A 5 mm encoder lead comes out of a sloping face on a motor's cover. This part holds it there: any pull or twist on the lead has to end here, not at the wires inside.

Take the face as z = 0 and its lower edge as y = 0. The face is 24.6 mm wide, as the ridge that carries it narrows by draft from 25 mm at its foot, and 10.5 mm high. The lead leaves square to it at x 0, y 4.4. A hexagonal ferrule, 6.2 mm across flats and 2 mm long, is crimped on the lead and stands on the face. Under it a rubber grommet, 9.8 x 6.8 mm, rises 0.4 mm above the face and must be pressed flush.

Two 2.2 x 8 mm tapping screws with 4.2 mm heads sit at x ±8.5, y 4.4, and need 5 mm of thread below the face. Outdoors-type splash, oil mist, 80 °C, flame-retardant. Plan for 60,000 a year.

The screws fix the thickness: 8 mm less 5 mm of thread leaves 3 mm. The plate is moulded in PBT-GF30 V0, stiff enough to press the grommet flat between two screws 17 mm apart.

A hexagonal pocket in the underside, 6.3 mm across flats and 2 mm deep, takes the ferrule. Its flats stop a twist. Its floor, the remaining 1 mm, stops a pull, as the hole above is only 5.2 mm and passes the lead but not the ferrule. The same floor keeps the ferrule down on the grommet.

The outline is 24.6 x 10.5 mm, flush with the edges of the face. The edges lean in by 2° for draft, and the upper edge has a bevel. Pocket and holes all run square to the plate, so a plain two-part mould makes it. The screw holes are 2.4 mm, so the threads bite only in the part below.

The model, in CadQuery:

```python
"""Lead plate."""

import math

import cadquery as cq

FLANGE = 42
HALF = FLANGE / 2
TAPPING_HOLE_D = 2.4
RIDGE_W = 25
SLOPE_L = 10.5
LEAD_PLATE_T, LEAD_PLATE_TOP, LEAD_AT, LEAD_SCREW_X = 3, 8.6, 4.4, 8.5
ENCODER_LEAD_D = 5
ENCODER_FERRULE = (ENCODER_LEAD_D, 6.2, 2)

LEAD_SCREWS = [(side * LEAD_SCREW_X, LEAD_AT) for side in (-1, 1)]

outline = (
    cq.Sketch()
    .push([(0, SLOPE_L / 2)])
    .rect(RIDGE_W - 0.4, SLOPE_L)
    .reset()
    .vertices()
    .fillet(0.6)
)

slope = (
    cq.Workplane("YZ")
    .polyline([(SLOPE_L, 0.5), (SLOPE_L, LEAD_PLATE_T), (LEAD_PLATE_TOP, LEAD_PLATE_T), (SLOPE_L - 0.1, 0.5)])
    .close()
    .extrude(HALF, both=True)
)

plate = (
    cq.Workplane("XY")
    .placeSketch(outline)
    .extrude(LEAD_PLATE_T, taper=2)
    .cut(slope)
    # the lead's ferrule bears on the floor of this pocket
    .pushPoints([(0, LEAD_AT)])
    .polygon(6, (ENCODER_FERRULE[1] + 0.1) / math.cos(math.pi / 6))
    .cutBlind(ENCODER_FERRULE[2])
    .pushPoints([(0, LEAD_AT)])
    .circle(ENCODER_LEAD_D / 2 + 0.1)
    .cutBlind(LEAD_PLATE_T)
    .pushPoints(LEAD_SCREWS)
    .circle(TAPPING_HOLE_D / 2)
    .cutBlind(LEAD_PLATE_T)
)

result = plate
```
